- A drone's propeller blade swings on this part when it folds, and pulls on it in flight.
- Datum: the flat top face of the hub's bar, on which this part stands. An M5 bolt passes down through a 3 mm cover plate, then this part, into the hub. The plate also rests on the hub's middle post, 8.6 mm above the datum. The bolt must be tight while the blade stays free.
- The blade's root is 6 mm thick and has a bronze bush, 8 mm bore and 6 mm long.
- A 1 mm thrust washer lies on each side of the root. Above them lies a wave washer, 0.35 mm thick and 1.5 mm high when free, which presses with 40 N at a height of 0.6 mm. About 40 N gives the right friction.
- Pull of the spinning blade: about 1.5 kN sideways.
- Spray chemicals and water; no lubrication.
- 8,000 a year.

A blade pinched by its own bolt would either jam or let the bolt work loose. This sleeve separates the two jobs: the bolt clamps it solid between plate and hub, and the blade turns round it.

Its length therefore sets the friction. Root, two thrust washers and the wave washer at 0.6 mm add up to 6 + 2 + 0.6 = 8.6 mm, which gives the 40 N wanted. The ends are faced to that length. The hub's post is as high, so the plate lies flat on both.

The outside is 7.96 mm, a running fit in the 8 mm bush. At 1.5 kN the bush carries 1,500 / (8 × 6) = 31 MPa, modest for bronze on a slow, occasional swing. The bore is 5.1 mm, close round the M5 bolt, so the blade's pull finds little play.

Stainless 303 resists the chemicals and machines freely, which counts at 8,000 a year. The sleeve is turned and drilled from bar.

The part in FreeCAD (millimetres):

```python
"""Pivot sleeve."""

import FreeCAD as App
import Part
from FreeCAD import Vector

ROOT_T = 6
BLADE_WASHER_T = 1
JOURNAL_D = 8
WAVE_GAP = 0.6
PIVOT_SLEEVE = (5.1, JOURNAL_D - 0.04, ROOT_T + 2 * BLADE_WASHER_T + WAVE_GAP)


def make_washer(bore, d, thickness):
    return Part.makeCylinder(d / 2, thickness).cut(Part.makeCylinder(bore / 2, thickness))


result = make_washer(*PIVOT_SLEEVE)
Part.show(result)
```
